- Front ring of a fan wheel that turns at 1,900 rpm: it leads air from the eye into six blades and holds their front edges.
- Datum: the inlet lip, z 0, and the axis.
- Inlet ring: fixed, 235 mm outside, reaches up to 5 mm into the eye. It needs 2 to 3 mm of air all round.
- Blades: 1.5 mm aluminium, each with three tabs, 13 mm long. They stand on an arc of 160 mm radius, centred 74 mm off the axis, at 98°, 110° and 122° round that centre; repeated every 60°. The tabs are staked.
- The air passage is 100 mm wide at the rim, up to a back plate at z 140.5.
- A spring clip for 1.5 mm sheet is pushed onto the outer edge from the inlet side and grips 5.7 mm in.
- The wheel may be 355 mm across, and must be light.
- Room air, isopropanol.
- 20,000 a year.

A light ring of revolution with a smooth inlet is a drawn part. It is 1.5 mm aluminium 5052-H32, which also suits the clip and takes staking beside blades of the same metal.

The eye is 240 mm inside, so the inlet ring has 2.5 mm all round. It runs straight for nearly 7 mm, more than the ring reaches in. From there a 30 mm radius turns the air outwards, and an 8° cone leads it to z 41 at the rim.

The edge is turned back towards the inlet, down to z 30. This stiffens the ring and gives the clip nearly 6 mm of straight sheet. The bend has an inside radius of 3 mm, twice the thickness, so it does not crack.

Eighteen slots of 13.4 x 1.9 mm take the tabs with a little play. They are pierced after drawing, as drawing would pull them out of place.

The model, in CadQuery:

```python
"""Shroud."""

from math import cos, radians, tan
import cadquery as cq

WHEEL_R = 177.5
SHEET = 1.5
RIM_BEND = 3
EYE_R, BELL_R, OUTLET_Z, SHROUD_SLOPE = 120, 30, 41, 8
BLADES = 6
BLADE_R = 160
BLADE_OFFSET = 74
FRONT_TABS = (98, 110, 122)  # the last holds the nose against its centrifugal force
SLOT_L = 13.4
SLOT_W = 1.9
SHROUD_RIM_Z = 30


def tab_place(angle):
    """On the first blade's arc, x across the sheet and y along it."""
    return (
        cq.Location((BLADE_OFFSET, 0, 0))
        * cq.Location((0, 0, 0), (0, 0, 1), angle)
        * cq.Location((BLADE_R, 0, 0))
    )


def slot_places(tabs):
    return [
        cq.Location((0, 0, 0), (0, 0, 1), 360 / BLADES * k) * tab_place(a)
        for k in range(BLADES)
        for a in tabs
    ]


def shroud_z(r):
    return OUTLET_Z - (WHEEL_R - r) * tan(radians(SHROUD_SLOPE))


def under_z(r):
    """Underside of the sloping sheet."""
    return shroud_z(r) - SHEET / cos(radians(SHROUD_SLOPE))


SHROUD_LINE = [(EYE_R, 0), (EYE_R, shroud_z(EYE_R)), (WHEEL_R, OUTLET_Z), (WHEEL_R, SHROUD_RIM_Z)]
INNER_LINE = [
    (EYE_R + SHEET, 0),
    (EYE_R + SHEET, under_z(EYE_R + SHEET)),
    (WHEEL_R - SHEET, under_z(WHEEL_R - SHEET)),
    (WHEEL_R - SHEET, SHROUD_RIM_Z),
]

profile = cq.Sketch().polygon(SHROUD_LINE + INNER_LINE[::-1] + SHROUD_LINE[:1])
for (r, z), radius in (
    (SHROUD_LINE[1], BELL_R),
    (INNER_LINE[1], BELL_R - SHEET),
    (SHROUD_LINE[2], RIM_BEND + SHEET),
    (INNER_LINE[2], RIM_BEND),
):
    profile = profile.vertices(cq.NearestToPointSelector((r, z, 0))).fillet(radius).reset()

slots = (
    cq.Workplane("XY")
    .pushPoints(slot_places(FRONT_TABS))
    .rect(SLOT_W, SLOT_L)
    .extrude(OUTLET_Z)
)

result = (
    cq.Workplane("XZ")
    .placeSketch(profile)
    .revolve(360, (0, 0, 0), (0, 1, 0))
    .cut(slots)
)
```
